For trailer transport, a 35 mm strap has to hook onto the top of our sensor carrier. Please design the tie-down point on its roof, on the centreline. Heights are from the roof's upper surface. The roof is 2 mm steel sheet and may be cut through, but it can't take the pull alone. Directly under it runs a 40 x 40 mm steel tube with 4 mm corner radii across the carrier; use its rear face as the fore-and-aft datum. A flange 100 mm wide overhangs from the front, from 31 mm up. Its edge stops 5 mm in front of the datum. A mast rises 40 mm in front of the datum. The strap pulls with 1 kN in any direction. Rain and mud; two a year.

The strap needs a smooth round edge and the load must reach the tube, not the sheet. A bow of round S235 bar does both. Its legs pass through the roof and run down the tube's rear face to its lower edge. Between the tube's rounded corners, 32 mm of each leg lies against the flat, there to weld. Behind that face it also clears the flange by 5 mm.

The bow is 112 mm wide and stands 70 mm high. Bent to a 28 mm centreline radius, it leaves 40 mm of straight bar at the top for the 35 mm strap, and 54 mm of height beneath.

The worst pull is fore and aft, when both legs bend as cantilevers about 68 mm long, from the top of that flat. In 16 mm bar that gives 1000 × 68 / (2 × 402) = 85 MPa. A 12 mm bar would see about 200, close to yield. Two bends in one plane make the piece, with no tooling of its own.

The part in build123d (millimetres):

```python
"""Roof bow. Its legs pass through the roof and lie against the rear face of the tube under it. The origin is the middle of the bow's top, 70 mm above the roof and 8 mm behind that face."""

from build123d import *

skin_t = 2
frame_w = 40
bow_d, bow_w, bow_h, bow_r = 16, 112, 70, 28
bow_leg = bow_h + skin_t + frame_w

half, top = (bow_w - bow_d) / 2, -bow_d / 2
with BuildPart() as bow:
    with BuildLine(Plane.XZ):
        FilletPolyline((-half, -bow_leg), (-half, top), (half, top), (half, -bow_leg), radius=bow_r)
    with BuildSketch(Plane.XY.offset(-bow_leg)), Locations((-half, 0)):
        Circle(bow_d / 2)
    sweep()

result = bow.part
```
